Please design the lid of a machine cart's equipment tower. The tower is 150 mm wide (x) and 580 mm deep (y) outside. Its upper rim is 4 mm sheet on three sides and a 2 mm panel on the +x side. The two corners on the -x side are bends with an outside radius of 8 mm; the other two are square. Against the outside of the +x side, from y = 38 to 262 from the middle of the outline, stands the robot arm's shelf, its top 4 mm above the rim.

From the middle of that outline, two bars flush with the rim offer M3 threads at x = 1, y = ±246.

A signal light stands on the lid at x = 0, y = -95. Its base is 68 mm across, with an M22 neck 16 mm long and a nut 5 mm thick.

People lean on the lid with up to 500 N and slide their hands along its edges, and nothing should stand proud to catch a sleeve. Oil mist settles on it. It must come off for service. 100 a year.

A flat plate does this job, with no folds to collect oil. I laser-cut it from S235 at 149 x 580 mm, and powder-coat it. It covers the rim on three sides. The tower's full 150 mm would leave no gap to the arm's shelf, and the coat alone would be enough to jam the lid against it. So the +x edge stands back by 1 mm, and still covers 1 mm of the panel's 2 mm.

Leaning sets the thickness. The clear width is 144 mm. A strip as wide as that under 500 N bends with 18 N m, and at 4 mm it sees 18,000 / 384 = 47 MPa, a fifth of yield. Four millimetres also takes a full countersink for M3, whose head is just under 2 mm deep, so the two screws lie flush.

The outer edges, top and bottom, get a 0.3 mm chamfer on the mill before coating, because hands run along them. The two corners on the -x side are rounded to 8 mm, like the tower's bends below them. Left square, they would stand 3.3 mm proud of the bends, where they could catch a sleeve or cut a hand. The two on the +x side are rounded to 1 mm.

The light's hole is 22.5 mm. Plate and nut use 9 mm of its 16 mm neck.

The part in build123d (millimetres):

```python
"""Right top."""

from build123d import *

HALF_W, HALF_D, TOP = 550, 290, 1010
LEFT_IN, RIGHT_IN = -425, 400  # the towers' inner faces
WALL_T = 4
SHEET_T = 2
EDGE_BREAK = 0.3  # on the cut edges that a hand meets: milled on plates that can be screwed down, brushed on the other blanks
TOP_SCREW_Y = 246
SHELF_GAP = 1  # from the lid's +x edge to the arm's shelf
BEND_ROUND, CORNER_ROUND = 2 * WALL_T, 1  # the lid's corners over the tower's bends, and the other two
LEFT_MID, RIGHT_MID = (LEFT_IN - HALF_W) / 2, (RIGHT_IN + HALF_W) / 2
PANEL_HOLE = 22.5  # IEC 60947-5-1
LAMP_Y = -95
CLEAR = {2.5: 2.9, 3: 3.4, 4: 4.5, 5: 5.5, 6: 6.6, 8: 9, 10: 11}
DOWN = (Align.CENTER, Align.CENTER, Align.MAX)
CUT = Mode.SUBTRACT


def drilled(places, d, depth):
    """Holes down the -z of each place; at a thread's diameter, tapped through."""
    with Locations(*places):
        Cylinder(d / 2, depth, align=DOWN, mode=CUT)


def countersunk(places, d, depth):
    """Holes for ISO 10642 screws."""
    drilled(places, CLEAR[d], depth)
    with Locations(*places):
        Cone(d / 2, 1.12 * d, 0.62 * d, align=DOWN, mode=CUT)


def break_edges(sheet, t, size):
    """Chamfers both rims of every cut that a sheet of that thickness has so far; size 0 leaves it as cut."""
    if size:
        cuts = [face for face in sheet.faces() if any(abs(e.length - t) < 0.01 for e in face.edges())]
        chamfer([e for face in cuts for e in face.edges() if abs(e.length - t) > 0.01], size)


ENDS = ((-1, "-Y"), (1, "+Y"))  # front and rear
TOP_SCREWS = [Pos(x, s * TOP_SCREW_Y, TOP) for x in (LEFT_MID, RIGHT_MID + (WALL_T - SHEET_T) / 2) for s, _ in ENDS]
broken = EDGE_BREAK

with BuildPart() as top:
    with Locations((-SHELF_GAP / 2, 0)):
        Box(HALF_W - RIGHT_IN - SHELF_GAP, 2 * HALF_D, WALL_T, align=DOWN)
    fillet(top.edges().filter_by(Axis.Z).group_by(Axis.X)[0], BEND_ROUND)
    fillet(top.edges().filter_by(Axis.Z).group_by(Axis.X)[-1], CORNER_ROUND)
    break_edges(top, WALL_T, broken)
    countersunk([Pos(-RIGHT_MID, 0, -TOP) * place for place in TOP_SCREWS[2:]], 3, WALL_T)
    drilled([Pos(0, LAMP_Y)], PANEL_HOLE, WALL_T)

result = top.part
```
